- Lays a glue bead and forms the seat on which the valve's needle shuts.
- Datum: the sealing shoulder, z = 0, glue flowing toward −z.
- Barrel above: M12 × 1.75 thread; sealing ring 12 × 15.5 mm against the shoulder.
- Needle: 4 mm, with a 90° point that ends in a 1.5 mm flat. Shut, that flat is at z = 14.75; open, it is 3 mm higher. The closing spring gives 60 N, and air adds to it.
- Glue at 6 bar.
- Must enter a groove 10 mm wide and 12 mm deep.
- Taken off with a spanner for cleaning, often and with solvent.
- 200 a year.

A seat cut in the nozzle itself leaves only about 0.2 cm³ of glue below it that could drip. A 90° cone matches the needle's point and touches it from 2.5 to 4 mm diameter. The spring alone presses that ring with 60 / 7.7 = 8 MPa.

Below the seat a 2.5 mm bore runs straight to the tip. Open, the needle's flat stands at z = 17.75, above the nozzle's upper end at 17, so the cone is free.

Outside, the tip tapers from 8 to 4.4 mm over its last 10 mm and stays 8 mm wide for 5 mm more, which fits the groove. The wall at the tip is just under 1 mm.

It is turned from 303, which cuts cleanly and stands solvent. A 16 mm collar covers the sealing ring, and two flats 13 mm apart take the spanner. A 3 mm relief lets the thread run out before the shoulder.

The model, in CadQuery:

```python
"""Nozzle."""

import cadquery as cq

NOZZLE_LENGTH = 24

NOZZLE_FLATS = (13, 1.5)
NOZZLE_BORE, NOZZLE_SEAT = 2.5, 17


def spanner_flats(across, start, end):
    return (
        cq.Workplane("XY", origin=(0, 0, start))
        .pushPoints([(0, side * across) for side in (-1, 1)])
        .rect(2 * across, across)
        .extrude(end - start)
    )


outline = [
    (NOZZLE_BORE / 2, -NOZZLE_LENGTH),
    (2.2, -NOZZLE_LENGTH),
    (4, -14),
    (4, -9),
    (8, -6),
    (8, 0),
    (4.75, 0),
    (4.75, 3),
    (6, 3),
    (6, NOZZLE_SEAT - 1),
    (5, NOZZLE_SEAT),
    (3, NOZZLE_SEAT),
    (NOZZLE_BORE / 2, NOZZLE_SEAT - 3 + NOZZLE_BORE / 2),
]

result = (
    cq.Workplane("XZ")
    .polyline(outline)
    .close()
    .revolve(360, (0, 0, 0), (0, 1, 0))
    .cut(spanner_flats(NOZZLE_FLATS[0], -NOZZLE_LENGTH, -NOZZLE_FLATS[1]))
)
```
